In the nose of a model aircraft, something must stop the battery from sliding forward in a hard landing. It also has to keep the front of the battery tray from lifting.

- Place: front face 41 mm behind the nose tip. The thin plastic shell narrows toward the front.
- Shell's inside half width there: 24.7 mm at height 132, 28.4 at 150 and 23.1 at 172 (heights from the aircraft's ground datum).
- Battery: 500 g, with a front face 44 wide that reaches from height 134 to 168. A 2 mm sponge pad, 40 × 30, lies between.
- Tray: two prongs, with their top at height 132, slide in underneath from behind, between 9 and 15.5 mm from the centreline. They must still slide out.
- Load: 100 N from the battery.
- Quantity: 4,000 a year.

This is a flat stop across a tapering nose, so I cut it from 3 mm plywood by laser. No tool is needed, and wood glues well to the shell.

The outline has six straight sides. Four of them follow the shell, 0.15 mm inside its wall, and the plate is widest at height 150. As the nose narrows forward, a push from the battery wedges the plate tighter and does not rest on the glue alone.

It reaches up to 172, so it covers the battery's whole face. Its lower edge stands 0.1 mm over the prongs, so they cannot lift. The tray is 3 mm plywood too, lies on supports at height 129, and can come 0.3 mm too thick, which puts the prongs 0.2 mm too high. They still slide: there is room under them, and the tray's nearest support is 67 mm behind the plate, with its screws 86 mm further back. Its front, 44 mm wide, therefore bends down by 0.2 mm under only 3 × 16,000 MPa × 132 mm⁴ × 0.2 mm / (67² × 153 mm³) = 1.8 N.

With 100 N on the 40 mm sponge, in the middle of a plate 56 mm wide, the bending stress is 900 N·mm / 60 mm³ = 15 MPa, which is low for birch plywood with its face grain across the nose. The plate must be cut that way round: with the grain upright, three-ply of this thickness breaks at about 10 MPa. The plate therefore has no ribs or second layer.

The part in OpenSCAD (millimetres):

```openscad
// Nose bulkhead. Wedged and glued in the nose's taper. It stops the pack, and holds the battery tray's prongs down.
//
// Drawn flat: x runs across the nose, along the face grain, y is the height over the ground datum, and z runs aft from the front face.

$fn = 96;

WALL = 0.9;
FRAMES = [
    [0, 148, 4, 149, 5, 150, 4.5, 151, 152.5],
    [7, 145.5, 9.5, 147.5, 12, 150, 10, 153, 160],
    [20, 139, 17, 143, 20.5, 150, 17, 160, 171],
    [40, 126, 25, 131, 29, 150, 24, 171, 184],
    [70, 106, 32, 115, 37.5, 149, 32.5, 180, 200],
    [115, 100, 42, 114, 45, 148, 41, 187, 219],
    [160, 96, 46, 113, 48.5, 148, 44.5, 193, 236],
    [200, 94, 46.5, 113, 49.5, 149, 45.5, 197, 248],
    [250, 92, 44.5, 112, 49, 152, 44.5, 203, 259],
    [290, 91, 41.5, 111, 46.5, 159, 41.5, 213, 263.5],
    [350, 91, 37, 110, 42, 178, 37, 227, 266],
    [420, 91.5, 31.5, 109, 35, 200, 31, 239, 269.5],
    [480, 92, 28, 108, 28.5, 212, 25.5, 254, 277],
    [545, 93, 26, 107, 24.5, 220, 21, 267, 287],
    [620, 94, 25, 106, 25, 200, 21, 240, 262],
    [750, 95, 23.5, 106, 23.5, 165, 20, 185, 205],
    [940, 96, 19, 106, 19, 150, 17, 165, 180],
    [1020, 96, 19, 106, 19, 150, 17, 165, 180],
    [1065, 97, 16.5, 106, 16.5, 150, 15, 165, 180],
    [1115, 100, 13, 107, 13, 150, 12, 165, 180],
];
SEAT_PLAY = 0.1;
PLY = 3;
TRAY_Z = 129;
BULKHEAD_X = 41;
BULKHEAD_TOP = 172;

function rate(rows, i) = (rows[i + 1] - rows[i]) / (rows[i + 1][0] - rows[i][0]);

function slope(rows, i) =
    let (p = rate(rows, max(i - 1, 0)), q = rate(rows, min(i, len(rows) - 2)))
    [for (j = [0 : len(p) - 1]) p[j] * q[j] > 0 ? 2 * p[j] * q[j] / (p[j] + q[j]) : 0];

// The row at that station, on curves that pass through the given rows and never overshoot them.
function eased(rows, at) =
    let (
        k = max(0, min(len([for (r = rows) if (r[0] <= at) r]), len(rows) - 1) - 1),
        a = rows[k],
        b = rows[k + 1],
        p = slope(rows, k),
        q = slope(rows, k + 1),
        h = b[0] - a[0],
        t = (at - a[0]) / h
    )
    (1 + 2 * t) * pow(1 - t, 2) * a + t * pow(1 - t, 2) * h * p
        + t * t * (3 - 2 * t) * b + t * t * (t - 1) * h * q;

function bezier(a, b, c, d, count) = [
    for (k = [0 : count - 1])
        let (t = k / (count - 1))
        pow(1 - t, 3) * a + 3 * t * pow(1 - t, 2) * b + 3 * t * t * (1 - t) * c + pow(t, 3) * d
];

// Points up one side of the fuselage at x: belly, flank, side and crown.
function half_frame(x) =
    let (
        row = eased(FRAMES, x),
        keel = row[1],
        bilge_y = row[2],
        bilge_z = row[3],
        chine_y = row[4],
        chine_z = row[5],
        y = row[6],
        z = row[7],
        crown = row[8],
        corner = y + (y - chine_y) / (z - chine_z) * (crown - z) * 0.8,
        belly = bezier([0, keel], [0.45 * bilge_y, keel],
                       [0.85 * bilge_y, keel + 0.25 * (bilge_z - keel)], [bilge_y, bilge_z], 6),
        top = bezier([y, z], [y + 0.69 * (corner - y), z + 0.55 * (crown - z)],
                     [0.58 * corner, crown], [0, crown], 7)
    )
    concat(belly, [[chine_y, chine_z]], top);

// Half the fuselage's width at that place.
function flank_y(x, z) = lookup(z, [for (p = half_frame(x)) [p[1], p[0]]]);

TRAY_TOP = TRAY_Z + PLY;

levels = [TRAY_TOP + SEAT_PLAY, eased(FRAMES, BULKHEAD_X)[5], BULKHEAD_TOP];
side = [for (z = levels) [flank_y(BULKHEAD_X, z) - WALL - 0.15, z]];

module plate() {
    linear_extrude(PLY)
        polygon(concat(side, [for (i = [len(side) - 1 : -1 : 0]) [-side[i][0], side[i][1]]]));
}

plate();
```
